- Gives the balancing machine something to drill at each end of a small servo rotor, which turns at up to 5,000 rpm.
- It sits on a 9 mm shaft seat against the end of the magnets. At one end a shaft shoulder stands 2 mm before the magnet sleeve, and the part fills that space.
- The seat measures 9.02 at one end of the rotor and 8.98 at the other.
- The finished rotor slides through a 20 mm stator bore; over its magnets it is 19.3 across.
- Each end must be able to lose about 1 g mm of unbalance without the drill reaching the magnets.
- It lies beside strong magnets and must not draw their field out sideways.
- 40,000 a year, at about 100 °C.

The part is there to be drilled away, so density counts, and it must not carry flux. That rules out ordinary steel. Aluminium has a third of the weight and would need three times the holes. Free-cutting brass is heavy, non-magnetic, and quick to turn from bar and to drill.

The thickness is the 2 mm that the shoulder leaves. The outside is 18.6 mm: as far out as is useful, yet 0.35 mm inside the rotor's surface all round, so the ring never touches the stator first. A flat-bottomed hole 2 mm across and 1.5 mm deep at 7.5 mm radius removes 0.3 g mm. Five side by side, allowing for their spread, remove about 1.3 g mm.

The 9 mm bore serves both the press fit and the bonded one, so one part does for both ends. Chamfers of 0.3 mm on all edges lead it onto the shaft.

The model, in build123d:

```python
"""Balance ring. Each rotor gets its own balancing cuts here, which are left off."""

from build123d import *

LEAD_IN = 0.3
YOKE_SEAT_D = 9
BALANCE_D, BALANCE_T = 18.6, 2


def half_section(points):
    """What a lathe turns: (radius, z) corners, to be revolved about Z."""
    with BuildSketch(Plane.XZ) as section:
        Polygon(*points, align=None)
    return section.sketch


def ring_section(bore, outside, length, chamfer_in=0.0, chamfer_out=0.0):
    r, big = bore / 2, outside / 2
    inner = [(r + chamfer_in, length), (r, length - chamfer_in), (r, chamfer_in), (r + chamfer_in, 0)] if chamfer_in else [(r, length), (r, 0)]
    outer = [(big - chamfer_out, 0), (big, chamfer_out), (big, length - chamfer_out), (big - chamfer_out, length)] if chamfer_out else [(big, 0), (big, length)]
    return half_section(outer + inner)


with BuildPart() as ring:
    revolve(ring_section(YOKE_SEAT_D, BALANCE_D, BALANCE_T, LEAD_IN, LEAD_IN), Axis.Z)

result = ring.part
```
